Three of a drone's six rotors turn clockwise, seen from above, and each needs this propeller: 9,000 a year. Heights count from the motor's top: the motor's adapter has a cone that is 22.4 mm across at 7 mm and widens by 1 mm per mm of height up to 8 mm, a 10 mm spigot, and two lugs from 10 to 12 mm high, 5 mm wide and 14 mm across their tips; a sprung button 6.7 mm across rises through the middle to 15 mm, and its 5.2 mm wide wings come up to 8.6 mm to lock the propeller after a quarter turn. It gives 4.6 N in hover and 8.3 N at 8,000 rpm, under at most 0.18 N m, in dry air, while the neighbouring rotors' axes stand 259 mm away.

Axes 259 mm apart allow a diameter of 248 mm with 11 mm between tips. The two blades have a pitch of 155 mm from about 80 mm outward and less nearer the hub, and an aerofoil section with a round nose. Their trailing edge is 0.6 mm thick, the least that the mould fills.

At full speed each blade lifts 4.15 N, centred near 93 mm. At the hub's edge, 12 mm out, it is 11.7 mm wide and 3.1 mm thick: 4.15 x 81 / 9 mm3 is about 37 MPa of bending. The spinning blade's own pull, about 4.1 g x 55 mm x (838/s)² = 158 N, adds some 6 MPa. Glass-filled nylon bears both and stays stiff.

The hub's slot is 5.3 x 14.3 mm and passes over the lugs. On twisting, the lugs climb two 0.33 mm ramps, whose last 0.03 mm is interference, and press the hub into the cone, which centres it without play. The motor drives toward two stops, so running tightens the fit, and the button's wings fill the slot to prevent turning back.

CAD program (build123d, mm):

```python
"""Propeller B."""

import math
from build123d import *

DRAFT = 0.7
ADAPTER_TOP = 7
SPIGOT_D = 10
LUG_LOW = 10
LUG_TOP = 12
LUGS = {1: (2.0, 7.6), -1: (2.5, 7.0)}  # half width and reach for each hand, so that only its own propeller fits
HUB_D = 24
HUB_WAIST = 10
HUB_TOP = 15
CONE_R, CONE_HIGH, CONE_SLOPE, RAMP, LUG_NIP = 11.2, 1, 0.5, 0.3, 0.03  # the lugs climb two ramps, and press the hub into the adapter's cone
SLOT_PLAY = 0.15
BLADE_ROWS = [(9, 5.5, 5.5, 3.2, 10.4), (18, 6, 7, 3.0, 10.4), (29, 8, 13, 2.6, 10.2), (42, 9, 15.5, 2.3, 10.2),
              (60, 8.5, 13.5, 2.0, 10.6), (82, 6.5, 10.5, 1.7, 11.2), (104, 4, 7.5, 1.4, 11.8), (118, 1.5, 5.5, 1.2, 12.1), (124, -1, 4.2, 1.05, 12.2)]
PROP_PITCH, ROOT_SLOPE, STEEPEST, TRAILING_EDGE, CAMBER = 155, 0.02, 0.34, 0.6, 0.04  # the trailing edge is the least land that the mould fills


def oblong(x0, x1, y0, y1, radius=0):
    """The corners of a rectangle."""
    return [(x0, y0, radius), (x1, y0, radius), (x1, y1, radius), (x0, y1, radius)]


def outline(corners, inset=0):
    """A closed wire through corners (x, y) or (x, y, radius), moved inward by inset."""
    points = [Vector(c[0], c[1]) for c in corners]
    if sum(a.cross(b).Z for a, b in zip(points, points[1:] + points[:1])) < 0:
        points, corners = points[::-1], corners[::-1]
    turns = []
    for k, point in enumerate(points):
        come, go = (point - points[k - 1]).normalized(), (points[(k + 1) % len(points)] - point).normalized()
        turn = math.atan2(come.cross(go).Z, come.dot(go))
        inward = Vector(-come.Y - go.Y, come.X + go.X).normalized()
        point += inward * inset / math.cos(turn / 2)
        if len(corners[k]) < 3 or not corners[k][2]:
            turns.append([point])
            continue
        way = math.copysign(1, turn)
        radius = max(corners[k][2] - way * inset, 0.2)
        run = radius * math.tan(abs(turn) / 2)
        turns.append([point - come * run, point + inward * way * radius * (1 / math.cos(turn / 2) - 1), point + go * run])
    edges = []
    for here, there in zip(turns, turns[1:] + turns[:1]):
        edges += [Edge.make_three_point_arc(*here)] if len(here) == 3 else []
        edges.append(Edge.make_line(here[-1], there[0]))
    return Wire(edges)


def prism(corners, start, end, plane=Plane.XY):
    return Solid.extrude(Face(outline(corners)).moved(plane.offset(start).location), plane.z_dir * (end - start))


def peg(d, start, end, at=(0, 0), plane=Plane.XY, draft=DRAFT):
    """A boss or a cored hole: d across at start, narrowing toward end."""
    base = Plane(plane.from_local_coords((*at, start)), x_dir=plane.x_dir, z_dir=plane.z_dir * (end - start))
    length = abs(end - start)
    return Solid.make_cone(d / 2, d / 2 - length * math.tan(math.radians(draft)), length, base) if draft else Solid.make_cylinder(d / 2, length, base)


def rod(d, start, end, at=(0, 0), plane=Plane.XY):
    return peg(d, start, end, at, plane, 0)


def turned(profile, plane=Plane.XY):
    """A profile (radius, height[, corner radius]) revolved about the plane's normal."""
    with BuildPart() as body:
        with BuildSketch(Plane.XZ):
            add(Face(outline(profile)))
        revolve(axis=Axis.Z)
    return body.part.moved(plane.location)


CUT = Mode.SUBTRACT


def on_cone(height):
    return CONE_R + CONE_SLOPE * height, ADAPTER_TOP + height


def blade_line(row, hand, lift=0):
    """Points across the blade at one radius, from trailing edge to nose: its mean line, or with lift 1 or -1 its back or face. The section is a four-digit NACA aerofoil."""
    radius, lead, trail, thick, height = row
    slope = min(PROP_PITCH / (2 * math.pi * radius), ROOT_SLOPE * radius, STEEPEST)
    points = []
    for k in range(8, -1, -1):
        u = (k / 8) ** 2
        half = 5 * (thick - 0.3 * TRAILING_EDGE) * (0.2969 * u ** 0.5 - 0.126 * u - 0.3516 * u ** 2 + 0.2843 * u ** 3 - 0.1036 * u ** 4) + u * TRAILING_EDGE / 2
        y = lead - u * (lead + trail)
        points.append(Vector(radius, hand * y, height + slope * y + CAMBER * (lead + trail) * (4 * u * (1 - u) - 1) + lift * half))
    return points


def blade(hand):
    sections = []
    for row in BLADE_ROWS:
        points = blade_line(row, hand, 1) + blade_line(row, hand, -1)[-2::-1]
        sections.append(Wire([Edge.make_spline(points, parameters=list(range(len(points)))), Edge.make_line(points[-1], points[0])]))
    return Solid.make_loft(sections)


hand = -1

half, reach = LUGS[hand]
r, floor, seat, slot = HUB_D / 2, LUG_LOW - RAMP, LUG_LOW + LUG_NIP, half + SLOT_PLAY
with BuildPart() as prop:
    add(turned([(0, ADAPTER_TOP + 0.1), on_cone(0.1), on_cone(CONE_HIGH + 0.2), (r, HUB_WAIST), (r - 0.3, HUB_TOP - 2, 2), (9, HUB_TOP, 1), (0, HUB_TOP)]).rotate(Axis.Z, 90))
    with PolarLocations(0, 2):
        add(blade(hand))
    add(peg(16.6, HUB_TOP, floor), mode=CUT)
    with PolarLocations(0, 2):
        add(prism([(hand * y, z) for y, z in ((-half - 2, floor), (0.5 - half, seat), (half + 1, seat), (half + 1, floor))], 3.4, 8.5, Plane.YZ))
        add(prism(oblong(5.2, 8.6, hand * (half + 0.03), hand * (half + 2)), floor, LUG_TOP))
    add([rod(SPIGOT_D + 0.2, ADAPTER_TOP, LUG_TOP), prism(oblong(-slot, slot, -reach - SLOT_PLAY, reach + SLOT_PLAY, 0.4), ADAPTER_TOP, LUG_TOP)], mode=CUT)

result = prop.part
```
